Midway along a toy shark's swinging tail, one link also has to show the pair of small pelvic fins. Its front hinge runs in two 3.3 mm holes of the link ahead, in faces 35.3 mm apart. From the lower of these faces, and aft from that axis, the following link arrives at 22 mm with 7 mm wide tongues whose outer faces are at 6.9 and 32.8 mm, carrying 3 mm pegs that stand 1.4 mm outward. Both hinges swing 18° each way. The front one is stopped by the rear edge of the link ahead, which reaches 9.6 mm past the axis over the back and 5.2 mm under the belly, and ends about 1 mm ahead of it at the flanks. The skin narrows from 41.4 to 30.4 mm between the axes. A foam block, 14 mm wide, 12 mm long and 13 mm deep, is glued under the back from 4.5 mm aft. Shaking loads each hinge point with up to 35 N fore and aft. The fins may span 65 mm. It works wet; 100,000 a year.

The fins are small and carry no hinge load, so I mould them with the link and save two pieces and two joints. They span 56 mm and are 1.5 mm thick, like the wall; the program's 1.8 mm is measured upright through their slope. They slope down outward and have bevelled rims.

The link itself is an ABS ring, cored along the tail so that the inside stays open for the foam. The upper tongue runs on under the back as a rib, which gives the foam a flat face to stick to.

Both front tongues are 7 x 1.2 mm and snap in with 3 mm pegs. At 35 N, acting 1.4 mm off the tongue's middle, they see 29 MPa bending and 4 MPa pull. That is acceptable for ABS, with retention to be tested. The rear has two 3.3 mm holes with lead-in ramps. V-cut flanks stop the swing at 18°.

The model, in build123d:

```python
"""Segment 3. With the two pelvic fins.

y runs aft from the front hinge's axis, x to the left, and z up from 22.9 mm below the lower hinge face of the link ahead.
"""

from functools import cache
from math import cos, hypot, radians, sin, tan
from build123d import *

WALL = 1.7
DRAFT = 1
GAP = 0.2
SIDES = (1, -1)  # upper, lower
BELLY_Z = 11
TAIL = [
    ((10, 65.5), (20, 55.5), (22.2, 34), (20.5, 18), (10, 11)),
    ((9.5, 63.5), (18.5, 54), (21.5, 32), (19.3, 19.5), (9, 13.5)),
    ((7.5, 61), (15.3, 53), (20, 30), (17, 23.5), (7.5, 20)),
    ((6.5, 58.5), (12, 52.5), (15.2, 34), (13, 29.5), (6.2, 26.5)),
    ((5.5, 56), (9.5, 51.5), (11.3, 40), (9.7, 36), (5.3, 32.5)),
    ((4.6, 54.2), (7.4, 51), (8.6, 45), (7.6, 40.5), (4.7, 37.3)),
    ((4, 52.6), (5.8, 50.3), (6.4, 46.5), (5.8, 42.8), (4.2, 40.2)),
]
FLARE = 0.7  # each segment starts this much wider, on each side, than the one ahead ends
PITCH = (29, 28, 22, 25, 19, 16)
SWING = (20, 18, 18, 18, 18, 18, 30)  # to each side
LIPS = [(8.5, 5.5, 9.5, (21.5, -11)), (10, 6, 8.5, (18.5, -1.5)), (10, 5.5, 7, (15, -1)), (10, 5.5, 5.5, (11.5, 0)),
        (8, 5, 4.5, (9, 0)), (6, 4.5, 3.5, (7, -0.3)), (4.4, 4, 2.8, (5.5, -0.3))]
LINK_WALL = (1.6, 1.6, 1.5, 1.4, 1.3, 1.25)
TONGUE = [(7, 1.2), (7, 1.2), (7, 1.2), (7, 1.35), (6, 2), (5.6, 1.8), (6.8, 2.1)]  # width and thickness
PEGGED = 4  # so many pivots click together; the last three are too low for springy tongues, and have a pin right through
PEG, PEG_CATCH, PEG_LEAD, PEG_PLAY, END_PLAY, PEG_EDGE, SLIDE_DRAFT = 3, 1.2, 0.5, 0.3, 0.2, 0.15, 0.7
SPRING_L, SPRING_SLOT, RAMP = 11.5, 1.2, (2.4, 0.9)  # a tongue bends by 2 % as its peg goes over the ramp in the lip
PIN_D = 2.4
PIN_HEAD = (3.3, 0.75)
PIN_SUNK = 0.5
PIN_LIP = 2.2
PIN_PRESS = 0.03
PIN_PLAY = 0.2
LUG_Z = 62.2
PELVIC, PELVIC_T, PELVIC_DROOP = [(17, 4), (21.5, 5.5), (25, 9), (28, 16.5), (26.8, 17.8), (14.5, 14)], 1.8, 0.6


def mirrored(half):
    """The closed outline that a half makes with its mirror image."""
    return [*half, *[(-x, y) for x, y in half[::-1]]]


def oblong(x0, x1, y0, y1):
    return [(x0, y0), (x1, y0), (x1, y1), (x0, y1)]


def turned(point, angle):
    a = radians(angle)
    return point[0] * cos(a) - point[1] * sin(a), point[0] * sin(a) + point[1] * cos(a)


def between(a, b, share):
    return tuple(u + (v - u) * share for u, v in zip(a, b))


def shifted(a, b, distance):
    """The line through a and b, moved to its left: its normal and its distance from the origin."""
    length = hypot(b[0] - a[0], b[1] - a[1])
    nx, ny = (a[1] - b[1]) / length, (b[0] - a[0]) / length
    return nx, ny, nx * a[0] + ny * a[1] + distance


def crossing(one, other):
    (a, b, c), (d, e, f) = one, other
    return (c * e - b * f) / (a * e - b * d), (a * f - c * d) / (a * e - b * d)


def inset(outline, distance):
    """The outline moved inward all round."""
    sides = list(zip(outline, [*outline[1:], outline[0]]))
    way = 1 if sum(a[0] * b[1] - b[0] * a[1] for a, b in sides) > 0 else -1
    lines = [shifted(a, b, way * distance) for a, b in sides]
    return [crossing(lines[k - 1], lines[k]) for k in range(len(lines))]


def prism(outline, z0, z1, draft=DRAFT, corner=0):
    """An outline at z0, drawn up or down to z1; it narrows by the draft on the way."""
    with BuildPart() as body:
        with BuildSketch(Plane.XY.offset(z0)) as plan:
            Polygon(*outline, align=None)
            if corner:
                fillet(plan.vertices(), corner)
        extrude(amount=z1 - z0, taper=draft)
    return body.part


def across(profile, x0, x1):
    """A side view, in y and z, drawn from x0 to x1."""
    with BuildPart() as body:
        with BuildSketch(Plane.YZ.offset(x0)):
            Polygon(*profile, align=None)
        extrude(amount=x1 - x0)
    return body.part


def post(at, z0, z1, d, draft=DRAFT):
    """A boss or core pin, d across at z0; it narrows by the draft toward z1."""
    foot, height = Plane((*at, z0), x_dir=(1, 0, 0), z_dir=(0, 0, z1 - z0)), abs(z1 - z0)
    if not draft:
        return Solid.make_cylinder(d / 2, height, foot)
    return Solid.make_cone(d / 2, d / 2 - height * tan(radians(draft)), height, foot)


def facets(*rings):
    """A body with straight edges through rings of points."""
    return Solid.make_loft([Wire.make_polygon(ring) for ring in rings], ruled=True)


def left_and_right(shape):
    return [shape, shape.mirror(Plane.YZ)]


def link_corners(k, y):
    """Half the section of segment k, y behind its front pivot."""
    front = [(x + FLARE * (0 < i < 4), z) for i, (x, z) in enumerate(TAIL[k])]
    return [between(a, b, y / PITCH[k]) for a, b in zip(front, TAIL[k + 1])]


def link_body(k, depth=0):
    """All of segment k that lies deeper than depth under its skin, with both ends left long."""
    ends = (-8 - depth, PITCH[k] + LIPS[k + 1][0] + 1 + depth)
    return facets(*[[(x, y, z) for x, z in inset(mirrored(link_corners(k, y)), depth)] for y in ends])


def lip(j, overhang):
    """Plan of the rear edge at pivot j, from the lip's corner outward."""
    *_, half, (x, y) = LIPS[j]
    return [(half, overhang - half / 8), (x, y), (x * 3, y * 3)]


def lip_reach(j, overhang):
    """Radius that the lip's corner sweeps about pivot j, with some play."""
    return hypot(*lip(j, overhang)[0]) + GAP


def lip_levels(j):
    """Heights and the lip's overhang there: longest on the back, shortest at the widest line."""
    top, wide, low = (TAIL[j][i][1] for i in (0, 2, 4))
    back, belly = LIPS[j][:2]
    return [(top + 3, back + 0.2), (wide - 1, belly - 0.8), (low - 4, belly + 0.1)]


def lip_end(j, z):
    """How far the middle of the lip at pivot j overhangs it, at that height."""
    top, wide, low = lip_levels(j)
    far = top if z > wide[0] else low
    return between(wide, far, (z - wide[0]) / (far[0] - wide[0]))[1]


def behind(j):
    """All that lies behind the rear edge of the link ahead of pivot j."""
    rings = []
    for z, overhang in lip_levels(j):
        half = lip(j, overhang)
        p = [(x, y, z) for x, y in mirrored([*half, (half[-1][0], 50)])]
        rings.append(Wire([*map(Edge.make_line, p, p[1:]), Edge.make_three_point_arc(p[-1], (0, overhang, z), p[0])]))
    return Solid.make_loft(rings, ruled=True)


def ahead(j):
    """All that the link ahead sweeps as pivot j swings; what is left of the next link is its stop."""
    rings, circles = [], []
    for z, overhang in lip_levels(j):
        half = [turned(p, SWING[j]) for p in lip(j, overhang)]
        rings.append([(x, y, z) for x, y in mirrored([*half, (half[-1][0], -50)])])
        circles.append(Wire.make_circle(lip_reach(j, overhang), Plane((0, 0, z), x_dir=(0, -1, 0), z_dir=(0, 0, 1))))
    return facets(*rings) + Solid.make_loft(circles, ruled=True) if j else facets(*rings)


@cache
def seat(j, way):
    """Height of the face round the upper (way 1) or lower (-1) hole of pivot j, on which the tongue runs."""
    if j == 0:
        return LUG_Z if way > 0 else BELLY_Z + WALL
    if j >= PEGGED and way > 0:
        return TAIL[j][0][1] - PIN_LIP
    skin = link_corners(j - 1, PITCH[j - 1] + LIPS[j][way < 0])[0 if way > 0 else 4][1]
    return way * round(min(way * skin - LINK_WALL[j - 1], way * tongue_faces(j - 1, way)[1] - 0.6), 1)


def tongue_faces(j, way):
    """Heights of the outer and inner face of a tongue at pivot j."""
    outer = seat(j, way) - way * END_PLAY
    return outer, outer - way * TONGUE[j][1]


def pocketed(j, way):
    """Whether this seat of pivot j lies further out than the inner face of the rib that runs up to it."""
    return way * seat(j, way) > way * tongue_faces(j - 1, way)[1]


def tongue(j, way, length):
    """A tongue, with its peg if it has one. With a length it runs on under the skin as a rib, and ends as the seat of the next pivot."""
    r, slope, (outer, inner) = TONGUE[j][0] / 2, tan(radians(SLIDE_DRAFT)), tongue_faces(j, way)
    root = lip_reach(j, LIPS[j][way < 0]) + 0.3
    side, end = [(-r, inner), (-r, outer), (root, outer), (root, inner - way * slope * (root + r))], root
    if length:
        pad, face, end = length - TONGUE[j + 1][0] / 2 - 0.5, seat(j + 1, way), length + LIPS[j + 1][way < 0]
        step = [(end + 1, face - way * slope), (pad, face + way * slope * (end - pad)), (pad - 1, inner - way * slope * (pad - 1 + r))]
        plain = [(end + 1, inner - way * slope * (end + 1 + r))]
        side[1:] = [(-r, outer + way * 5), (end + 1, outer + way * 5), *(plain if pocketed(j + 1, way) else step)]
    with BuildPart() as body:
        with BuildSketch():
            Circle(r)
            Polygon(*mirrored([(r, 0), (r + slope * (end + 1), end + 1)]), align=None)
        extrude(amount=80)
        add(across(side, -10, 10), mode=Mode.INTERSECT)
        if j < PEGGED:  # the peg is square to the tongue in front as well, under a short lead-in
            rise = END_PLAY + PEG_CATCH
            with BuildSketch(Plane.XZ):
                peg = [(0, -0.5), (PEG / 2, -0.5), (PEG / 2, rise - PEG_EDGE), (PEG / 2 - PEG_EDGE, rise), (0, rise)]
                Polygon(*[(x, outer + way * h) for x, h in peg], align=None)
            revolve()
            lead = [(-PEG / 2 - PEG_LEAD, rise - 1.7 * PEG_LEAD), (-PEG / 2 + 3 * PEG_LEAD, rise + 1.1 * PEG_LEAD), (-PEG, 3)]
            add(across([(y, outer + way * h) for y, h in lead], -PEG, PEG), mode=Mode.SUBTRACT)
    return body.part


def spring_room(j):
    """What frees the lower tongue of a pegged pivot from the belly: a relief under it that runs out in a ramp, and a slot on each side."""
    r, slope, (outer, inner) = TONGUE[j][0] / 2, tan(radians(SLIDE_DRAFT)), tongue_faces(j, -1)
    plan = mirrored([(r + SPRING_SLOT + 0.3, 0), (r + SPRING_SLOT + 0.1, SPRING_L + 2)])
    under = across([(PEG, outer), (SPRING_L, outer), (SPRING_L + 2, outer - 2), (SPRING_L + 2, outer - 6), (PEG, outer - 6)], -9, 9)
    slots = across(oblong(PEG, SPRING_L, outer - 1, inner + 2), -9, 9) - prism(mirrored([(r, 0), (r + slope * 20, 20)]), 0, 80, 0)
    return (under + slots) & prism(plan, 0, 80, 0)


def ramp(j, way, end):
    """The groove that leads a peg of pivot j in, under a lip that ends at y = end."""
    (length, depth), face, half = RAMP, seat(j, way), PEG / 2 + PEG_PLAY
    stations = [(end - 1.25 * length, -0.25 * depth, half), (end + 0.5 * length, 1.5 * depth, half + 0.6)]
    return facets(*[[(x, y, z) for x, z in oblong(-w, w, face - way * 0.5, face + way * h)] for y, h, w in stations])


def seat_pocket(j):
    """The room for the thick upper tongue of a pinned pivot, open to the rear."""
    half, slope, front = TONGUE[j - 1][0] / 2 + 0.4, tan(radians(SLIDE_DRAFT)), -TONGUE[j][0] / 2 - 0.5
    low, high = tongue_faces(j - 1, 1)[1] - 1, seat(j, 1)
    return facets(*[[(x, y, z) for x, z in inset(oblong(-half, half, low, high), -slope * y)] for y in (front, LIPS[j][0] + 1)])


def rear_rooms(j):
    """What pivot j takes from the inside of the link ahead."""
    if j < PEGGED:
        return [ramp(j, way, lip_end(j, seat(j, way))) for way in SIDES]
    return [seat_pocket(j)] if pocketed(j, 1) else []


def pin_seat(j):
    """Height at which the head of the pin of pivot j bears."""
    return TAIL[j][0][1] - PIN_SUNK


def pivot_hole(j, way, y, skin):
    """A hole of pivot j in a skin at that height: countersunk for a peg; for a pin, tight under its head and a slip fit below."""
    face = seat(j, way) - way * 0.3
    if j < PEGGED:
        d = PEG + PEG_PLAY
        return post((0, y), face, skin + way * 2, d, -DRAFT) + post((0, y), skin - way * 0.6, skin + way * 0.8, d - 0.2, -40)
    if way < 0:
        return post((0, y), face, skin - 2, PIN_D + PIN_PLAY / 2, 0)
    return post((0, y), face, skin, PIN_D - PIN_PRESS, 0) + post((0, y), pin_seat(j), skin + 2, PIN_HEAD[0] + PIN_PLAY, -3)


def pin_eye(j, way):
    """The hole in a tongue that runs on the pin of pivot j."""
    outer, inner = tongue_faces(j, way)
    return post((0, 0), inner - way * 0.2, outer + way * 0.5, PIN_D + PIN_PLAY, 0) + post((0, 0), outer - way * 0.2, outer + way * 0.5, PIN_D + PIN_PLAY, -30)


def on_flank(k, outline, rise):
    """Points of a plan, rise above the plane that droops outward from the left widest line of segment k."""
    return [(x, y, (wide := link_corners(k, y)[2])[1] - PELVIC_DROOP * (x - wide[0]) + rise) for x, y in outline]


def segment(k, fins=()):
    """A faceted ring with two tongues in front and two holes behind."""
    length = PITCH[k]
    tongues = [tongue(k, way, length) for way in SIDES]
    with BuildPart() as ring:
        add([link_body(k), *fins])
        add(link_body(k, LINK_WALL[k]).cut(*tongues), mode=Mode.SUBTRACT)
        add([ahead(k), Pos(0, length) * behind(k + 1)], mode=Mode.SUBTRACT)
        add([tongue(k, way, 0) for way in SIDES])
        add(spring_room(k) if k < PEGGED else [pin_eye(k, way) for way in SIDES], mode=Mode.SUBTRACT)
        add([Pos(0, length) * room for room in rear_rooms(k + 1)] + [pivot_hole(k + 1, way, length, TAIL[k + 1][0 if way > 0 else 4][1]) for way in SIDES], mode=Mode.SUBTRACT)
    return ring.part


face = inset(PELVIC, 0.5)
fin = facets(on_flank(2, face, -PELVIC_T / 2), on_flank(2, PELVIC, -0.35), on_flank(2, PELVIC, 0.35), on_flank(2, face, PELVIC_T / 2))

result = segment(2, left_and_right(fin))
```
